On each side of a welding robot's forearm a toothed belt runs in a shallow pocket that must be closed against spatter and dust. Lengths are from the wrist axis. The pocket is 74 mm high and runs from 37 mm ahead to 308 mm behind; the forearm is 94 mm high, and its face has a round nose that ends 48 mm ahead. Seven M4 threads surround it: one 41.5 mm ahead on the middle line, pairs at 75 and 222 mm behind, 39 mm above and below, and a pair at 329 mm behind, 28 mm above and below. Pulleys stand 9 mm proud of the face, and a gasket of 0.8 mm lies between. Both sides are alike, which makes 3,000 a year.

Spatter would scar a plastic cover, and 3,000 a year pay for a die, so this is a pressure die casting in A380. It comes out of the die with its screw holes, and only powder coating follows.

The shell is 12 mm high with a 2.5 mm wall. That leaves 9.5 mm inside, and with the gasket 0.8 + 9.5 − 9 = 1.3 mm over the pulleys. The outline is 383.5 × 90 mm and follows the forearm's nose.

Each screw has a 14 mm pillar down to the gasket, so tightening doesn't bend the roof. A pocket 4 mm deep sinks the M4 head level with the roof. The pocket's outer side cuts into the rounded edge, where up to 1.7 mm of the head stands bare. Spatter can still reach the head and its socket, so the socket is cleaned before the key goes in. The sides have 3° of draft and the holes 2°. Everything points the same way, so the die needs no slides. Outer edges are rounded by 5 mm, which helps the metal flow and sheds dust.

The model, in CadQuery:

```python
"""Forearm cover. The wrist axis is at x = -650, and -x is ahead; z = 0 lies on the gasket, and +z points away from the forearm."""

import math
import cadquery as cq


def grid(us, vs):
    return [(u, v) for u in us for v in vs]


FOREARM = 650
CLEAR = {3: 3.4, 4: 4.5, 5: 5.5, 6: 6.6, 8: 9, 10: 11, 12: 13.5}
COVER_DEPTH, COVER_WALL, COVER_SEAT = 12, 2.5, 8
COVER = [(-314, -35), (-314, 35), (-365, 45), (-FOREARM - 47.5, 45), (-FOREARM - 47.5, -45), (-365, -45)]
COVER_SCREWS = [(-FOREARM - 41.5, 0), *grid((-575, -428), (-39, 39)), *grid((-321,), (-28, 28))]


def bosses(d, root, tip, slope=3):
    """A round boss at each screw, d at its tip, that widens toward its root."""
    height = root - tip
    cone = cq.Solid.makeCone(d / 2, d / 2 + height * math.tan(math.radians(slope)), height, cq.Vector(0, 0, tip))
    return cq.Workplane("XY").pushPoints(COVER_SCREWS).eachpoint(lambda place: cone.moved(place))


outline = (
    cq.Sketch()
    .polygon([*COVER, COVER[0]])
    .vertices(">>X[1]")
    .fillet(80)
    .reset()
    .vertices(">X")
    .fillet(10)
    .reset()
    .vertices("<X")
    .fillet(44.9)
    .reset()
)

cover = cq.Workplane("XY").placeSketch(outline).extrude(COVER_DEPTH, taper=3)

forearm_cover_hollow = (
    cover.faces("<Z")
    .wires()
    .toPending()
    .offset2D(-COVER_WALL)
    .extrude(COVER_DEPTH - COVER_WALL, combine=False, taper=3)
    .faces(">Z")
    .edges()
    .fillet(2.5)
    .cut(bosses(14, COVER_DEPTH, 0))
)

result = (
    cover.faces(">Z")
    .edges()
    .fillet(5)
    .cut(forearm_cover_hollow)
    .cut(bosses(8.5, COVER_DEPTH, COVER_SEAT))
    .cut(bosses(CLEAR[4], COVER_SEAT, 0, 2))
)
```
